Inside a gimbal's roll arch, two toothed sectors lie face to face between side plates 45.2 mm apart. You are designing the post that carries them. Measure from the inner face of the rear plate.

The loose sector, 4 mm thick, lies from 31.2 to 35.2 mm. It has a slot 6 mm wide and must slide about 0.5 mm each way across the post. The fixed sector, also 4 mm, lies from 35.2 to 39.2 and has a 3.1 mm hole. Both are acetal. A 6 mm spacer fills the rest up to the front plate. M3 screws come in from both plates and reach 7.5 mm into your part.

A spring between the sectors pushes with 13 N, and the roll motor adds up to 10.6 N. The motor's body passes 8.4 mm from the post's axis. Two per gimbal, 200 a year.

One sector must be clamped and the other left free, at the same point. A stepped post does both. It is 35.2 mm long, so its front face clamps the fixed sector against the spacer. Behind that face a journal 4.1 mm long carries the loose sector, which is 4 mm thick and so has 0.1 mm of float.

That float lasts only if the front screw is tightened gently. The post's end face bears on 14.9 mm² of acetal. An M3's usual 1 N m pulls with about 1,670 N, or 112 MPa, which is past acetal's yield of about 65 MPa: the post would sink in and pinch the loose sector. So tighten the front screw to 0.3 N m over the drag of its thread. That gives 500 N and 34 MPa, and squeezes the fixed sector by about 0.05 mm, so at least half of the float is left. Hold the post while the rear screw is tightened, or it turns and tightens the front one further.

The journal is 5.94 mm in diameter, a free fit in the 6 mm slot, and leaves 1.5 mm of metal round the M3 thread. The body is 8 mm, which makes a shoulder 1 mm wide to keep the loose sector in place, and stays 4.4 mm clear of the motor.

The sectors' loads are under 25 N, and the front screw puts only 34 MPa on the end face, so 6061 is ample. The piece is turned from rod, because the journal and its shoulder must be true to each other. Both threads are 9 mm deep, more than the screws reach.

CAD program (OpenSCAD, mm):

```openscad
// Sector post. Ties the arch plates and clamps the gear sector; the sprung sector rides on its journal.

$fn = 96;
eps = 0.01;

PLATE_T = 2.5;
STOUT_POST_D = 8;
LARGE_WASHER = [9, 3.2, 0.8];  // ISO 7093 M3
POST_THREAD = 9;
ROLLER_FLANGE = 0.8;
SHIM_T = 0.5;  // chosen at assembly, so that every roller's flange bears on its arch plate
CARRIAGE_GAP = 36;
ARCH_GAP = CARRIAGE_GAP + 2 * (PLATE_T + LARGE_WASHER[2] + SHIM_T + ROLLER_FLANGE);
JOURNAL_D = 6;  // the ends of the shouldered posts
JOURNAL_PLAY = 0.06;
SECTOR_T = 4;
SECTOR_LIFT = 6;
SECTOR_FLOAT = 0.1;  // a second sector rides loose on the first, and a spring turns it against the other flank of the pinion's teeth

// The room of a blind tapped hole below z = 0: thread, run-out and drill point.
module tapped(depth, d = 3, pitch = 0.5) {
    core = (d - pitch) / 2;
    end = depth + 3 * pitch;
    rotate_extrude()
        polygon([
            [0, eps], [0, -end - 0.6 * core], [core, -end],
            [core, -depth], [d / 2, -depth], [d / 2, eps]
        ]);
}

// The section of a post's end, from its face to its shoulder.
function journal(end, shoulder) =
    let (r = (JOURNAL_D - JOURNAL_PLAY) / 2, way = 0.3 * sign(shoulder - end))
    [[r - 0.3, end], [r, end + way], [r, shoulder], [STOUT_POST_D / 2, shoulder]];

SECTOR_POST_L = ARCH_GAP - SECTOR_LIFT - SECTOR_T;
SECTOR_POST_END = journal(SECTOR_POST_L, SECTOR_POST_L - SECTOR_T - SECTOR_FLOAT);

difference() {
    rotate_extrude()
        polygon(concat(
            [[0, SECTOR_POST_L]],
            SECTOR_POST_END,
            [[STOUT_POST_D / 2, 0.3], [STOUT_POST_D / 2 - 0.3, 0], [0, 0]]
        ));
    translate([0, 0, SECTOR_POST_L]) tapped(POST_THREAD);
    mirror([0, 0, 1]) tapped(POST_THREAD);
}
```
